A robotic mower's outer shell floats on four rubber posts. We need the piece that holds a post's foot down on the flat deck of the sealed chassis; 80,000 a year.

Datum: the post's axis, on the deck.
- Post: foot 27 mm across and 2 mm thick. Above it the column is 21 mm across and tapers. The head is 19 mm across.
- Deck: four blind pilot holes, 2.3 mm across and 6.6 mm deep, at (±12, ±12), for 2.9 mm thread-forming screws with 5.5 mm heads.

The column must bend freely when the shell moves 6 mm any way. If someone lifts the 8.1 kg mower by its shell and two posts take it all, each pulls up with 40 N. Rain and cut grass reach this place.

The foot has to be gripped all round without touching the column. A square plate, 33 mm wide and 3.6 mm thick, has a 22 mm opening, which the post's head passes and which leaves 0.5 mm round the column. Underneath, a pocket 27.8 mm across is only 1.7 mm deep, so the 2 mm foot is squeezed by 0.3 mm.

The lip over the foot overlaps it by 2.5 mm. Under 40 N the rubber there sees 40 / 192 mm² = 0.21 MPa, and each screw about 10 N. The squeeze presses harder than the lift: 15% in rubber of about 4 MPa is roughly 0.6 MPa, or 29 N a screw. Together that makes some 0.8 MPa and 39 N, which is little for a 2.9 mm screw at this depth. Screws of 9.5 mm reach 5.9 mm into the 6.6 mm pilots, so they don't bottom.

Glass-filled polypropylene is stiff enough and takes up hardly any water. At 80,000 a year it is injection moulded, with its parting at the foot and 1° of draft, save on the pocket and the screw holes, which are short enough to stay straight. A rim 1.5 mm high stiffens the opening's edge. The screw heads sit on the plain plate, 1.7 mm from the rim. Rings 8.4 mm across round the heads would stand only 0.27 mm from it, which would leave the mould a sliver of steel 1.5 mm high beside each, and nothing would rest on them.

The part in CadQuery (millimetres):

```python
"""Post flange."""

import cadquery as cq

DRAFT = 1
CLEAR_D = 3.4
POST_FLANGE, POST_PITCH, POST_FLANGE_T, POST_FOOT_D, POST_FOOT_T = 33, 24, 3.6, 27, 2


def peg(d, z0, z1, draft=DRAFT):
    """A boss or core pin, d across at z0; it narrows toward z1 by its draft."""
    return cq.Workplane("XY", origin=(0, 0, z0)).circle(d / 2).extrude(z1 - z0, taper=draft)


def ring(outer, inner, z0, z1, draft=DRAFT):
    """A tube that stands on z0 and thins toward z1."""
    return peg(outer, z0, z1, draft=draft).cut(peg(inner, z0, z1, draft=-draft))


oblong = cq.Sketch().rect(POST_FLANGE, POST_FLANGE).vertices().fillet(4)

flange = (
    cq.Workplane("XY")
    .placeSketch(oblong)
    .extrude(POST_FLANGE_T, taper=DRAFT)
    .cut(peg(POST_FOOT_D + 0.8, 0, POST_FOOT_T - 0.3, draft=0))
    .cut(peg(22, 0, POST_FLANGE_T))
    .union(ring(25, 22.4, POST_FLANGE_T, POST_FLANGE_T + 1.5))
    .faces("<Z")
    .workplane(origin=(0, 0, 0))
    .rarray(POST_PITCH, POST_PITCH, 2, 2)
    .hole(CLEAR_D)
)

result = flange
```
